Two keyways in a street cabinet's lock need a shield that a gloved hand can turn to free either one while the other stays hidden, and that a 1.5 mm seal wire can lock when both are hidden. Seen from the front, from the cover's own axis and the door's face, the 15 mm key holes lie at x ±13.2, y 9.4 in a raised face at z 32 of 25.8 mm radius, inside a ring at z 30 of 29.4 mm radius; the wire's hole in the dish starts under y -24.2. The cover turns on an 8 mm stem under a head of 7.8 mm radius at z 34.3, a sprung 2.5 mm ball presses from behind at 27.25 mm radius, 45 degrees below the horizontal on the right, and key bows sweep from z 35.3 outward; all faces are painted, and 20,000 a year are needed.

It is a zinc die casting, tumbled and powder coated. Window, notches and marks all open along the die's pull.

The window is 116 degrees wide and points down when parked, hiding both key holes. Turned 100 degrees either way, it bares one hole and keeps the other covered. Three vees under the rim, with 30 degree flanks, let the ball hold these positions.

A lug in the middle of the window has a 2 mm hole for the seal wire. At 100 degrees the key hole falls between this lug and the window's edge.

The top ends at z 35, below the key bows. Running faces keep 0.3 mm for the paint, at the stem, the head and the ring. A skirt reaches down round the raised face and keeps dirt out. Sixty notches in the 58.6 mm rim give gloves a hold, and one dot or two tell the users which way is theirs.

CAD program (CadQuery, mm):

```python
"""Cover."""

import cadquery as cq
from math import cos, radians, sin, tan

SEAT_Z = 30
FACE_Z, FACE_R = 32, 25.8  # blank face under the cover
DRAFT = 1
COAT_PLAY = 0.3  # between two powder-coated faces
COVER_Z, COVER_R, COVER_FACE_R, COVER_EDGE_Z, COVER_TOP_Z = SEAT_Z + COAT_PLAY, 29.3, 28, 34.1, 35
DOME = (21, 34.7)  # where the domed middle meets the sloping border
UNDER_Z, SKIRT_R = FACE_Z + 0.5, FACE_R + 0.5
NOTCHES, NOTCH_FOOT, NOTCH_TIP_R, NOTCH_MOUTH_R = 60, 0.9, 0.5, 1.7
WINDOW, WINDOW_R, WINDOW_CORNER, WINDOW_LAND, WINDOW_CHAMFER = 116, 25.3, 2.2, 0.7, 40
COVER_TURN = 100  # bares a key hole between the seal lug and the window's edge, 0.2 clear of the edge
DOT_D, DOT_AT, DOT_ANGLE, DOT_PAIR, MARK = 4.5, 24, 45, 13, 0.3
SEAL_LUG_R, SEAL_HOLE, SEAL_AT = 4.2, 2, 24.2
HUB_R = 7.8
HUB_Z = 34.3
STEM_D = 8
BALL_D = 2.5
BALL_AT = 27.25
BALL_ANGLE = -45
BALL_HOLE = 2.6
DETENT = 0.45
BALL_Z = COVER_Z + DETENT - BALL_D / 2


def polar(r, angle):
    return r * cos(radians(angle)), r * sin(radians(angle))


inner = STEM_D / 2 + COAT_PLAY
cover = (
    cq.Workplane("XZ")
    .polyline([
        (HUB_R + 0.5, COVER_TOP_Z), (HUB_R + 0.45, HUB_Z - COAT_PLAY), (inner + 0.05, HUB_Z - COAT_PLAY), (inner, UNDER_Z), (SKIRT_R, UNDER_Z),
        (SKIRT_R + 0.1, COVER_Z), (COVER_R, COVER_Z), (COVER_R - 0.05, COVER_Z + 0.6), (COVER_FACE_R, COVER_EDGE_Z), DOME,
    ])
    .radiusArc((HUB_R + 0.5, COVER_TOP_Z), -600)
    .close()
    .revolve(360, (0, 0, 0), (0, 1, 0))
)

notches = (
    cq.Workplane("XY", origin=(0, 0, COVER_Z + NOTCH_FOOT))
    .polarArray(COVER_R, 0, 360, NOTCHES)
    .eachpoint(cq.Solid.makeCone(NOTCH_TIP_R, NOTCH_MOUTH_R, 3.3), True)
)
cover = cover.cut(notches)

wedge = [(0, -1.5), polar(2 * COVER_R, -90 - WINDOW / 2), (0, -2 * COVER_R), polar(2 * COVER_R, WINDOW / 2 - 90), (0, -1.5)]
window = (
    cq.Sketch()
    .circle(WINDOW_R)
    .polygon(wedge, mode="i")
    .vertices("<Y")
    .fillet(WINDOW_CORNER)
    .reset()
    .circle(HUB_R - 0.4, mode="s")
    .push([(0, -WINDOW_R - 0.1)])
    .circle(SEAL_LUG_R, mode="s")
    .reset()
    .faces()
    .val()
    .outerWire()
)
for z, flare in ((UNDER_Z, 2 * DRAFT), (UNDER_Z + WINDOW_LAND, WINDOW_CHAMFER)):  # the window, then its chamfer
    mouth = window.offset2D(2.2 * tan(radians(flare)), "intersection")[0]
    cover = cover.cut(
        cq.Workplane(obj=cq.Solid.makeLoft([
            window.moved(cq.Location((0, 0, z))),
            mouth.moved(cq.Location((0, 0, z + 2.2))),
        ]))
    )

cover = cover.cut(
    cq.Workplane(obj=cq.Solid.makeCone(SEAL_HOLE / 2, SEAL_HOLE / 2 + 0.1, 3, cq.Vector(0, -SEAL_AT, UNDER_Z)))
)

dots = (180 - DOT_ANGLE, DOT_ANGLE - DOT_PAIR / 2, DOT_ANGLE + DOT_PAIR / 2)
cover = cover.cut(
    cq.Workplane("XY", origin=(0, 0, COVER_EDGE_Z + 0.3 - MARK))
    .pushPoints([polar(DOT_AT, a) for a in dots])
    .eachpoint(cq.Solid.makeCone(DOT_D / 2 - 0.1, DOT_D / 2 + 0.1, 1), True)
)

for n in (-1, 0, 1):  # detents: radial vees with flanks of 30 degrees
    angle = BALL_ANGLE + n * COVER_TURN
    cover = cover.cut(
        cq.Workplane(cq.Plane(origin=(*polar(BALL_AT, angle), BALL_Z), xDir=(0, 0, 1), normal=(*polar(1, angle), 0)))
        .polygon(6, BALL_D / cos(radians(30)))
        .extrude(BALL_HOLE / 2, both=True)
    )

result = cover
```
